Inside a welded box beam on a positioner arm, cross-walls keep the box square and carry a cable conduit. The clear section is 360 × 180, with weld seams along its four inner corners. From the middle of that section, the conduit's axis is 50 toward the back wall and central across the width; it is a steel tube 50 in diameter, slid through after the walls are in and then welded to them. The arm twists the beam with up to about 5.5 kN m. The beam is painted after welding, and 96 of these parts are needed each year.

The rib has to hold the section's shape, so it fills the whole 360 × 180 opening and is welded to the box. I take 8 mm S355, the same grade as the beam, laser-cut with no further work.

Its four corners are cut off by 10 mm to clear the long corner seams. The conduit hole is 50.5, so a sawn tube slides through two ribs in line. Its centre is shifted 0.25 mm so that the tube, resting on the hole's edge, comes to its proper place.

Two 100 mm holes, 100 either side of the middle, take about 1 kg off each rib. They leave 36 mm of plate to the conduit hole and 40 mm to the long edges, so the rib still has a continuous frame round the section.

The part in FreeCAD (millimetres):

```python
"""Beam rib."""

import FreeCAD as App
import Part
from FreeCAD import Vector


def pairs(*places):
    """Each place with its mirror image in x."""
    return [(side * x, y) for x, y in places for side in (-1, 1)]


PLATE_T = 10
BOX_RIB_T = 8
BEAM_WIDE = 380
BEAM_BACK = 420
BEAM_FRONT = 620
BEAM_IN, BEAM_DEEP = BEAM_WIDE - 2 * PLATE_T, BEAM_FRONT - BEAM_BACK
RIB_HOLE = 100
RIB_HOLES = pairs((100, 0))
CONDUIT_D = 50
CONDUIT_HOLE = 50.5
CONDUIT_LEVEL = 470
wide = BEAM_IN
deep = BEAM_DEEP - 2 * PLATE_T
conduit = CONDUIT_LEVEL - BEAM_BACK - BEAM_DEEP / 2

x, y = wide / 2, deep / 2
c = PLATE_T  # clears the corner seams
outline = Part.makePolygon([
    Vector(-x + c, -y, 0),
    Vector(x - c, -y, 0),
    Vector(x, -y + c, 0),
    Vector(x, y - c, 0),
    Vector(x - c, y, 0),
    Vector(-x + c, y, 0),
    Vector(-x, y - c, 0),
    Vector(-x, -y + c, 0),
    Vector(-x + c, -y, 0),
])
rib = Part.Face(outline).extrude(Vector(0, 0, BOX_RIB_T))

holes = [Part.makeCylinder(RIB_HOLE / 2, BOX_RIB_T, Vector(hx, hy, 0)) for hx, hy in RIB_HOLES]
conduit_y = conduit + (CONDUIT_HOLE - CONDUIT_D) / 2  # the conduit lies on the hole's edge
holes.append(Part.makeCylinder(CONDUIT_HOLE / 2, BOX_RIB_T, Vector(0, conduit_y, 0)))
rib = rib.cut(holes)

result = rib
Part.show(result)
```
